Inside a dry subsea housing, this piece carries the electronics and takes their heat to the end cap, which the sea cools. The bore is 160 mm and there are 424 mm between the caps. The cap offers four M6 threads, 6 mm above the axis, at 18 and 54 mm to each side. One face carries up to two circuit boards of 100 x 130 mm, on pressed-in standoffs 4.2 mm across at ±45 and ±60 mm. The other carries two modules of 90 x 130 mm, 38 and 30 mm high, with M3 threads at ±30 and ±45 mm. They give off 60 W and 20 W. Wires must pass from face to face. We need 24 a year.

Heat decides this piece. I mill plate and foot from one bar of 6061-T6, because a bolted foot would put another joint in the heat's way. The plate is 140 mm wide, 390 mm long and 12 mm thick.

The 60 W module sits nearest the cap, centred 130 mm from it. Resistance to there is 0.130/(167 x 0.140 x 0.012) = 0.46 K/W, so 80 W warms it by about 37 K. The foot is 40 mm high and its face is milled flat for thermal paste.

Its screw holes lie 27 mm above the plate's underside, which puts that face 21 mm below the axis. Even if left square, the taller module's corners then reach only 74 mm from the axis, inside the 80 mm bore radius. Standoff holes are blind, 4 mm deep. Two holes, 25 and 20 mm across, pass the wires.

The part in FreeCAD (millimetres):

```python
"""Chassis. A thick plate along y, which leads the heat to its foot at y = 0; that bolts to the end cap, on thermal paste. z = 0 is the plate's underside, 21 mm below the housing's axis."""

import FreeCAD as App
import Part
from FreeCAD import Vector

Y = Vector(0, 1, 0)
Z = Vector(0, 0, 1)
CLEAR = {3: 3.4, 5: 5.5, 6: 6.6, 8: 9, 10: 11, 12: 13.5, 16: 17.5, 20: 22}  # ISO 273 medium


def corners(x, y):
    return [(x, y), (-x, y), (-x, -y), (x, -y)]


def moved(points, x, y):
    return [(x + u, y + v) for u, v in points]


def spaced(count, first, last):
    return [first + (last - first) * k / (count - 1) for k in range(count)]


CHASSIS_W, CHASSIS_L, CHASSIS_T, CHASSIS_LIP, CHASSIS_Y = 140, 390, 12, 40, -21
CHASSIS_BOLTS = [(x, CHASSIS_Y + 27) for x in spaced(4, -54, 54)]
BOARD_HOLES = corners(45, 60)
BOARD_YS = (150, 310)
STANDOFF_SEAT = 4
MODULES = {"DC supply": (130, (90, 130, 38)), "Multiplexer": (300, (90, 130, 30))}  # place along the chassis, size
MODULE_BOLTS, WIRE_WAYS = corners(30, 45), ((40, 25), (222, 20))  # the latter: place along the chassis, diameter


def bore(at, along, d, depth):
    return Part.makeCylinder(d / 2, depth, at, along)


STANDOFFS = [p for y in BOARD_YS for p in moved(BOARD_HOLES, 0, y)]
MODULE_HOLES = [p for y, _ in MODULES.values() for p in moved(MODULE_BOLTS, 0, y)]
CHASSIS_HOLES = [bore(Vector(x, 0, y - CHASSIS_Y), Y, CLEAR[6], CHASSIS_T) for x, y in CHASSIS_BOLTS]
CHASSIS_HOLES += [bore(Vector(x, y, CHASSIS_T), -Z, 4.2, STANDOFF_SEAT) for x, y in STANDOFFS]
CHASSIS_HOLES += [bore(Vector(x, y, 0), Z, CLEAR[3], CHASSIS_T) for x, y in MODULE_HOLES]
CHASSIS_HOLES += [bore(Vector(0, y, 0), Z, d, CHASSIS_T) for y, d in WIRE_WAYS]

outline = [(0, 0), (CHASSIS_L, 0), (CHASSIS_L, CHASSIS_T), (CHASSIS_T, CHASSIS_T), (CHASSIS_T, CHASSIS_LIP), (0, CHASSIS_LIP)]
profile = Part.makePolygon([Vector(-CHASSIS_W / 2, y, z) for y, z in outline + outline[:1]])
chassis = Part.Face(profile).extrude(Vector(CHASSIS_W, 0, 0))
chassis = chassis.cut(CHASSIS_HOLES)

result = chassis
Part.show(result)
```
